We need the pin on which a monitor arm swings above its desk clamp. It also has to let the clamp's screw through. All heights are from the top face of the clamp's cast aluminium tower.

Below that face is a bored hole, 25 mm across and 16 mm deep. Above it, the arm's plastic bush starts at 0 and ends at 38.5 mm. Its bore is 22 mm at the bottom and narrows upward by 0.6° a side; allow 0.2 mm of play. An M5 set screw in the arm, at 41.5 mm, must stop the arm from being lifted off. Its tip reaches to 9.1 mm from the axis.

The clamp screw is an M8 x 100 socket cap screw, head 13 mm across, turned from above with a 6 mm key. Its tip must end 72.5 mm below the face. It pulls 3.1 kN. The arm adds 54 N m of bending. Indoors; 50,000 a year.

The post is a journal, a press-fit head and a screw housing in one, all round one axis, so I turn it from free-cutting steel 11SMnPb30 in one chucking and zinc-plate it.

The head is knurled to 25.05 mm for the 25 mm hole. The journal starts at 21.8 mm and tapers by 0.6° like the bush, which keeps the 0.2 mm of play along its length. It stands 46.5 mm high, to make room for a 6 mm wide groove centred at 41.5 mm. The groove's floor is 17 mm across, so the set screw's tip stops 0.6 mm short of it.

A 100 mm screw whose tip ends at -72.5 mm needs its head seated at +27.5 mm. That gives a 13.5 mm recess, 19 mm deep, over a 9 mm bore. It leaves 1.75 mm of wall at the groove, above the bush and its bending load. At the journal's root the bending stress is 54,000 / 988 = 55 MPa.

The part in FreeCAD (millimetres):

```python
"""Post."""

from math import radians, tan
import FreeCAD as App
import Part
from FreeCAD import Vector

SEAT_D = 25
POST_SEAT = 16
JOURNAL_D = 22
GROOVE_D = 17
GROOVE_W = 6
JOURNAL_TAPER = tan(radians(0.6))  # journals follow the draft in the swivel bush's bore
TIGHT = 0.05
BUSH_PLAY = 0.2
TOWER_H = 74
SOLE_Z = 1.5
POST_L, POST_GROOVE, POST_BORE, RECESS_D, CLAMP_SCREW_L = 46.5, 41.5, 9, 13.5, 100
RECESS_H = TOWER_H + POST_L - CLAMP_SCREW_L - SOLE_Z


def ring(bore, outside, height):
    return Part.makeCylinder(outside / 2, height).cut(Part.makeCylinder(bore / 2, height))


def swivel_pin(seat, length, groove):
    """A knurled head below z = 0, and a journal with a groove for the set screw that keeps it in."""
    r = (JOURNAL_D - BUSH_PLAY) / 2
    head_r = (SEAT_D + TIGHT) / 2  # the knurl is drawn plain
    head = Part.makeCylinder(head_r, seat, Vector(0, 0, -seat))
    journal = Part.makeCone(r, r - length * JOURNAL_TAPER, length)
    pin = head.fuse(journal)
    rims = [
        e for e in pin.Edges
        if min(abs(e.CenterOfMass.z + seat), abs(e.CenterOfMass.z - length)) < 1e-4
    ]
    pin = pin.makeChamfer(1, rims)
    return pin.cut(ring(GROOVE_D, SEAT_D, GROOVE_W).translated(Vector(0, 0, groove - GROOVE_W / 2)))


# hollow for the clamp screw
bore = Part.makeCylinder(POST_BORE / 2, POST_SEAT + POST_L, Vector(0, 0, -POST_SEAT))
recess = Part.makeCylinder(RECESS_D / 2, RECESS_H, Vector(0, 0, POST_L - RECESS_H))
post = swivel_pin(POST_SEAT, POST_L, POST_GROOVE).cut(bore).cut(recess)

result = post
Part.show(result)
```
